Inside a robot's wire feeder case, one member carries the wire drive and the torch's socket and supports the lid's hinge line. The case is thin sheet; this member spans between its end walls.

Datum: the inlet wall's inner face and the floor's inner face. Positions are (along, up) in mm, on the member's front face.

- The walls are 299 apart; the lid's underside is 201 up.
- Wire drive, 2.3 kg: M5 at (92.5 and 222.5, 47.5 and 127.5). Its 62 mm motor passes through at (157.5, 90.5).
- Torch socket: M5 at (243.5, 63.5) and (263.5, 91.5).
- Cables pass at (253.5, 124.5) in a grommet for a 30 hole.
- Spacers for the rear cover screw in from behind, M5, at (35.5 and 253.5, 14.5).
- The lid is held from above by M5 at 77.5 and 221.5 along, 26 behind the front face.
- No screw may need a nut held on its far side. 400 a year.

Everything that loads the case meets here, so I make this the stiff piece and leave the case thin. It is 5 mm S235, laser cut, folded once and tapped.

The wall is 299 mm long, to fit between the end walls for welding, and 201 mm high. At the top a 36 mm flange turns backward under the lid. It takes the two lid screws and stiffens the edge along the hinge line; a flat plate would have nothing for those screws to enter, 26 mm behind its face.

All ten fixings are M5 threads in the plate, so that no nut has to be held behind it. Its thickness gives them six turns each. The motor passes through a 66 mm hole with 2 mm all round, and the cables through a 30 mm hole beside the drive.

The part in build123d (millimetres):

```python
"""Drive plate, lying on its front face (z = 0), with the flange toward +z.

x runs up from the floor's inner face. The inlet wall's inner face is at y = 187.5, and the brief's first coordinate runs from there toward -y.
"""

import math
from build123d import *

ELBOW_RISE = 215
X, Y, Z = Vector(1, 0, 0), Vector(0, 1, 0), Vector(0, 0, 1)
FEEDER_X = (-189, 113)
FEEDER_Z = (136, 340)
FEEDER_SHEET = 1.5
HINGE_X = (-110, 34)
DRIVE_SHEET, DRIVE_WAY, HOOD_SCREWS = 5, (66, 262), [(-152, 152), (66, 152)]
DRIVE_FLANGE, TOP_SCREW = 36, 26  # the flange's depth and the place of the lid's screws, both from the front face
DRIVE_SCREWS = [(x, z) for x in (-95, 35) for z in (185, 265)]
TORCH_BLOCK = (48, 84, 15, 21)
TORCH_SCREWS = [(TORCH_BLOCK[0] + 8, ELBOW_RISE - 14), (TORCH_BLOCK[1] - 8, ELBOW_RISE + 14)]


def across(axis):
    """The two axes in which outlines across this one are given: (y, z), (x, z) or (x, y)."""
    return (Y, Z) if abs(axis.X) > 0.5 else (X, Z) if abs(axis.Y) > 0.5 else (X, Y)


def spots(axis, level, points):
    u, v = across(axis)
    return [u * p[0] + v * p[1] + Vector(*map(abs, axis)) * level for p in points]


def loop(points, radii):
    """A closed line through the points, each corner rounded by its radius."""
    corners = []
    for k, (p, r) in enumerate(zip(points, radii)):
        a, b = (points[k - 1] - p).normalized(), (points[(k + 1) % len(points)] - p).normalized()
        half = math.radians(a.get_angle(b)) / 2
        corners.append((p + a * (r / math.tan(half)), p + (a + b).normalized() * (r / math.sin(half) - r), p + b * (r / math.tan(half))) if r else (p,))
    edges = []
    for corner, following in zip(corners, corners[1:] + corners[:1]):
        if len(corner) == 3:
            edges.append(Edge.make_three_point_arc(*corner))
        if (following[0] - corner[-1]).length > 1e-5:
            edges.append(Edge.make_line(corner[-1], following[0]))
    return Wire(edges)


def outline(axis, level, points):
    """Corners are (u, v) or (u, v, radius)."""
    return loop(spots(axis, level, points), [p[2] if len(p) > 2 else 0 for p in points])


def oblong(u0, u1, v0, v1, r=0):
    return [(u0, v0, r), (u1, v0, r), (u1, v1, r), (u0, v1, r)]


K_FACTOR = 0.38


def unfolded(legs, angles, t):
    """Legs are measured to the corners of the outside face; inside radius t. Gives the flat's length, and its bends (middle, angle)."""
    at, bends = 0, []
    for leg, angle in zip(legs, angles):
        back, allowance = 2 * t * math.tan(math.radians(abs(angle)) / 2), math.radians(abs(angle)) * t * (1 + K_FACTOR)
        bends.append((at + leg - back + allowance / 2, angle))
        at += leg - 2 * back + allowance
    return at + legs[-1], bends


def folded(flat, bends, t):
    """The flat folded along lines of constant x; what lies before the first bend stays on z = 0."""
    box, place, start, parts = flat.bounding_box(), Location(), None, []
    strip = lambda a, b: (flat & Face(outline(Z, 0, oblong(a, b, box.min.Y - 1, box.max.Y + 1)))).faces()
    for middle, angle in bends:
        half = math.radians(abs(angle)) * t * (1 + K_FACTOR) / 2
        parts += [Solid.extrude(f, Z * t).moved(place) for f in strip(box.min.X - 1 if start is None else start, middle - half)]
        hinge = Axis((middle - half, 0, 2 * t if angle > 0 else -t), -Y if angle > 0 else Y)
        for f in strip(middle - half, middle + half):
            ends = f.bounding_box()
            parts.append(Solid.revolve(Face(outline(X, middle - half, oblong(ends.min.Y, ends.max.Y, 0, t))), abs(angle), hinge).moved(place))
        place, start = place * Pos(hinge.position) * Rot(0, -angle, 0) * Pos(-hinge.position) * Pos(-2 * half, 0, 0), middle + half
    parts += [Solid.extrude(f, Z * t).moved(place) for f in strip(box.min.X - 1 if start is None else start, box.max.X + 1)]
    return parts[0].fuse(*parts[1:]) if bends else parts[0]


def blank(points, holes=(), windows=()):
    """A flat with round holes (points, diameter) and windows (outlines)."""
    rounds = [Wire.make_circle(d / 2, Plane(origin=(*p, 0))) for places, d in holes for p in places]
    return Face(outline(Z, 0, points), rounds + [outline(Z, 0, w) for w in windows])


def sheet_piece(flat, bends, t):
    with BuildPart() as piece:
        add(folded(flat, bends, t))
    return piece.part


FEEDER_HIGH = FEEDER_Z[1] - FEEDER_Z[0]
DRIVE_MOTOR = (-30, 228)


def flat_drive_plate():
    t = FEEDER_SHEET
    length, bends = unfolded([FEEDER_HIGH - 2 * t, DRIVE_FLANGE], [90], DRIVE_SHEET)
    wall = lambda points: [(z - FEEDER_Z[0] - t, -x) for x, z in points]
    holes = [(wall(DRIVE_SCREWS + TORCH_SCREWS + HOOD_SCREWS) + [(length - DRIVE_FLANGE + TOP_SCREW, -x) for x in HINGE_X], 5), (wall([DRIVE_MOTOR]), 66), (wall([DRIVE_WAY]), 30)]
    return oblong(0, length, t - FEEDER_X[1], -t - FEEDER_X[0], 4), holes, [], bends, DRIVE_SHEET


flat = flat_drive_plate

points, holes, windows, bends, t = flat()

result = sheet_piece(blank(points, holes, windows), bends, t)
```
